At each end of a lance feeder's frame, a block ties two side plates together and holds a screwed-in socket on the lance's axis. From that axis and the end wall's inner face: the plates' inner faces lie 18 mm to either side, with holes for M5 screws 19 mm above and below the axis and 9 mm in; the socket has an M30 x 1.5 thread, a 35 mm shoulder that seats at the wall's face, and a guide bush behind it that starts 18.5 mm in. A spacer's top lies 27.5 mm below the axis, 50 N across the guide tube's nose bends the front joint with 36 N m, everything gets wet, and the yearly need is 240.

The 36 N m has to pass from the thread into four side screws. They sit 38 mm apart on each side, and the sides are 36 mm apart, so a sideways push puts 36 / (2 × 0.036) = 500 N across each screw's axis, and an upward one 36 / (4 × 0.019) = 474 N. A push on the slant is the worst, with 0.71 × (500 + 474) = 690 N on two of them. An M5 screw tightened to about 4.5 kN holds some 670 N by friction at 0.15. There are no dowels, so the joint may just slip at the full load, and this is to be tested.

The block is 36 × 50 × 18 mm in 6061, milled and tapped on a carrier that is then faced off. The 36 mm width is the plates' distance and leaves 3 mm beside the M30 thread. The 18 mm thickness gives that thread twelve turns, ten of them engaged behind the socket's relief, and ends 0.5 mm short of the bush.

The M5 threads are 10 mm deep. Their core holes, drilled 2.4 mm deeper, still stay almost 3 mm clear of the large bore. At 50 mm high, the block keeps 3.5 mm outside them and 2.5 mm from the spacer.

The part in FreeCAD (millimetres):

```python
"""Socket block. Ties the frame plates together and takes the guide tube's bending."""

import FreeCAD as App
import Part
from FreeCAD import Vector

SIDES = (-1, 1)
PITCHES = {3: 0.5, 4: 0.7, 5: 0.8, 6: 1, 8: 1.25}
FRAME_X = 18
CROSS_H, CROSS_T, CROSS_SCREW_Z = 50, 18, 19  # socket block
SIDE_THREAD = 10
SPIGOT_D = 30


def hole(part, at, way, d, depth):
    """Cuts a hole in the part that is being built."""
    return part.cut(Part.makeCylinder(d / 2, depth, at, way))


def tapped(part, at, way, size, depth):
    """A blind thread, drilled three pitches deeper."""
    part = hole(part, at, way, size, depth)
    return hole(part, at, way, core(size), depth + 3 * PITCHES[size])


def core(size):
    return round(size - PITCHES[size] + 0.01, 1)


part = Part.makeBox(2 * FRAME_X, CROSS_H, CROSS_T, Vector(-FRAME_X, -CROSS_H / 2, 0))
corners = [e for e in part.Edges if e.BoundBox.ZLength > CROSS_T / 2]
part = part.makeFillet(1, corners)
part = hole(part, Vector(0, 0, 0), Vector(0, 0, 1), SPIGOT_D, CROSS_T)
for side in SIDES:
    for y in (-CROSS_SCREW_Z, CROSS_SCREW_Z):
        part = tapped(part, Vector(side * FRAME_X, y, CROSS_T / 2), Vector(-side, 0, 0), 5, SIDE_THREAD)

result = part
Part.show(result)
```
